- Inside a robot's elbow, this part holds a 100 W motor beside the hollow axis that it drives by belt.
- Datum: motor axis, seen from the pulley's side. The driven axis lies at (0, 52.1).
- Motor: 40 mm frame, pilot 30, four 3.4 mm holes on a 46 circle at 45°.
- The housing offers three posts, 11 mm across, each with an M4 thread: (16.6, 86.6), (−43.8, 61.1), (−36.7, 26.7).
- A cable bundle 12.5 mm thick runs along the driven axis and twists up to 190° each way. It must pass freely.
- The same bundle is clipped down nearby, by one M4 screw at (−40.5, 43.8).
- Belt travel: 1 mm each way along y.
- Belt pull at peak torque about 45 N.
- Enclosed and dry. 4,000 robots a year, one in each.

The posts lie round the driven axis and the motor hangs off to one side, so the outline simply wraps what it has to join: 6.5 mm radii round the three posts and 4.5 mm ones at the motor's free corners. Laser cutting makes such an outline as easily as a rectangle. The sheet is 3 mm S235, tapped and zinc plated.

The motor sits in a 30.3 mm hole, on four M3 threads in the plate, with its screws put in from its own side.

A 36 mm opening on the driven axis leaves nearly 12 mm all round the bundle, so it can twist without touching an edge. Between that opening and the pilot hole 19 mm of plate remains, which is ample for 45 N.

All three post holes are slots, 4.5 × 6.5 mm, and all point along y. The plate thus moves straight along the belt's line. One more M4 thread takes the clip.

The model, in FreeCAD:

```python
"""J4 motor plate."""

import math
import FreeCAD as App
import Part
from FreeCAD import Vector

CLEAR = {3: 3.4, 4: 4.5, 5: 5.5, 6: 6.6, 8: 9, 10: 11}
MOTOR_100 = {"pilot": 30, "circle": 46, "screw": 3}
J4_CENTRES = 52.1
J4_MOTOR_ANGLE = 15
J4_POSTS = ((-25, 29), (40, 20), (42, -15))
MOTOR_PLATE_THICK = 3
TENSION = 2
CORD = (12.5, 12.5)
CLIP_WALL = 1
ELBOW_CLIP = (29, 2.5)


def polar(r, angle):
    return r * math.cos(math.radians(angle)), r * math.sin(math.radians(angle))


def ring(d, count, start=0.0):
    """Points on a bolt circle."""
    return tuple(polar(d / 2, start + 360 * k / count) for k in range(count))


def contour(circles):
    """Centre, radius, first and last angle of each arc of the outline round the circles."""
    angles = [math.degrees(math.atan2(b[1] - a[1], b[0] - a[0]) - math.acos((a[2] - b[2]) / math.dist(a[:2], b[:2])))
              for a, b in zip(circles, (*circles[1:], circles[0]))]
    return [(x, y, r, angles[k - 1], angles[k - 1] + (angles[k] - angles[k - 1]) % 360) for k, (x, y, r) in enumerate(circles)]


def outline(circles):
    """The face that is drawn round the circles."""
    arcs = [[Vector(x, y, 0) + Vector(*polar(r, a), 0) for a in (first, (first + last) / 2, last)]
            for x, y, r, first, last in contour(circles)]
    edges = []
    for before, arc in zip((arcs[-1], *arcs), arcs):
        edges.append(Part.LineSegment(before[2], arc[0]).toShape())
        edges.append(Part.Arc(*arc).toShape())
    return Part.Face(Part.Wire(edges))


def slot(length, width, x=0.0, y=0.0, angle=0.0):
    u, v = polar((length - width) / 2, angle)
    return (x + u, y + v, width / 2), (x - u, y - v, width / 2)


def moved(points, x=0.0, y=0.0):
    return tuple((u + x, v + y) for u, v in points)


def rounds(d, points, thick):
    return [Part.makeCylinder(d / 2, thick, Vector(x, y, 0)) for x, y in points]


def clip_reach(bundle):
    """From the middle of a P-clip's loop to its screw."""
    return bundle[0] / 2 + CLIP_WALL + 5


def motor_holes(m):
    return ring(m["circle"], 4, 45)


def motor_plate(m, circles, thick, screw, screws, angle, openings=()):
    """It takes a motor's pilot and screws, and slides on its own screws to tension the belt"""
    up = Vector(0, 0, thick)
    slots = [outline(slot(CLEAR[screw] + TENSION, CLEAR[screw], x, y, angle)).extrude(up) for x, y in screws]
    pilot = rounds(m["pilot"] + 0.3, ((0, 0),), thick)
    motor_threads = rounds(m["screw"], motor_holes(m), thick)
    return outline(circles).extrude(up).cut([*pilot, *slots, *openings, *motor_threads])


def on_j4_plate(points):
    """Points round the J4 axis, seen from the rear, as they lie on its motor plate."""
    turn = App.Rotation(Vector(0, 0, 1), J4_MOTOR_ANGLE)
    turned = [turn.multVec(Vector(-u, v, 0)) for u, v in points]
    return moved([(p.x, p.y) for p in turned], 0, J4_CENTRES)


posts = on_j4_plate(J4_POSTS)
joint_opening = rounds(36, on_j4_plate(((0, 0),)), MOTOR_PLATE_THICK)
clip_thread = rounds(4, on_j4_plate(moved([ELBOW_CLIP], clip_reach(CORD))), MOTOR_PLATE_THICK)

result = motor_plate(MOTOR_100, (*((x, y, 6.5) for x, y in posts), (-16, -16, 4.5), (16, -16, 4.5)),
                     MOTOR_PLATE_THICK, 4, posts, 90, [*joint_opening, *clip_thread])
Part.show(result)
```
